Two control cables come down side by side to the tail of a belt-tensioner arm, one for the clutch and one for the brake. Their sheaths must end above it.
- It is carried by an upright steel plate, 8 mm thick. Both cables run vertically, 12 mm in front of that plate's face.
- The tensioner's pivot is the datum. The cables lie 51.5 and 29.7 mm behind it, and the edges of the upright plate, which is 40 mm wide there, 58 and 18 mm.
- Each sheath ends in an M8 screwed adjuster, 12 mm of thread, with a 13 mm lock nut on top.
- Pull: 210 N on the clutch cable, 85 N on the brake cable, possibly together.
- Near an engine, with vibration and dust; painted together with the plate.
- 300 a year.

With the cables only 21.8 mm apart, two separate stops would nearly touch and leave no room for a weld between them. One piece holds both threads at the right distance and needs a single seam.

It is a flat piece of S235, 8 mm thick, laser cut, tapped M8 twice and welded by its long edge to the upright plate. It stands out 21 mm and is 41.8 mm long. Its rear end reaches 3.5 mm past the plate's edge, so the seam is 38.3 mm long. Both threads are 12 mm from the plate. The lock nuts are 15 mm over their corners, so about 7 mm stays free between them.

Thickness follows from the thread: 8 mm gives one full diameter of engagement. Bending is slight. Both pulls together make 295 N x 12 mm = 3.5 N m at the weld, 9 MPa over 38.3 x 8 mm. The outer corners are rounded by 5 mm.

CAD program (CadQuery, mm):

```python
"""Twin cable lug."""

from math import cos, radians, sin
import cadquery as cq


def polar(r, angle, about=(0, 0)):
    return (about[0] + r * cos(radians(angle)), about[1] + r * sin(radians(angle)))


IDLER_PIVOT = (672, 622)
IDLER_TAIL = 172
IDLER_HOOKS = {"idler": 52, "brake pull": 30}
LUG_T = 8
LUG_HEIGHTS = (30, 75, 171, 12, 50)

IDLER_HOOKED = {name: polar(r, IDLER_TAIL, IDLER_PIVOT) for name, r in IDLER_HOOKS.items()}


def make_twin_cable_lug():
    """Over the tail of the belt tensioner's arm. x = 0 is the upright plate's face; y points forward, with the tensioner's pivot at y = 672."""
    ys = [y for y, _ in IDLER_HOOKED.values()]
    return (
        cq.Workplane("XY", origin=(0, min(ys) - 10, 0))
        .box(21, max(ys) - min(ys) + 20, LUG_T, centered=False)
        .edges("|Z and >X")
        .fillet(5)
        .faces(">Z")
        .workplane(origin=(0, 0, 0))
        .pushPoints([(LUG_HEIGHTS[3], y) for y in ys])
        .hole(8)
    )


result = make_twin_cable_lug()
```
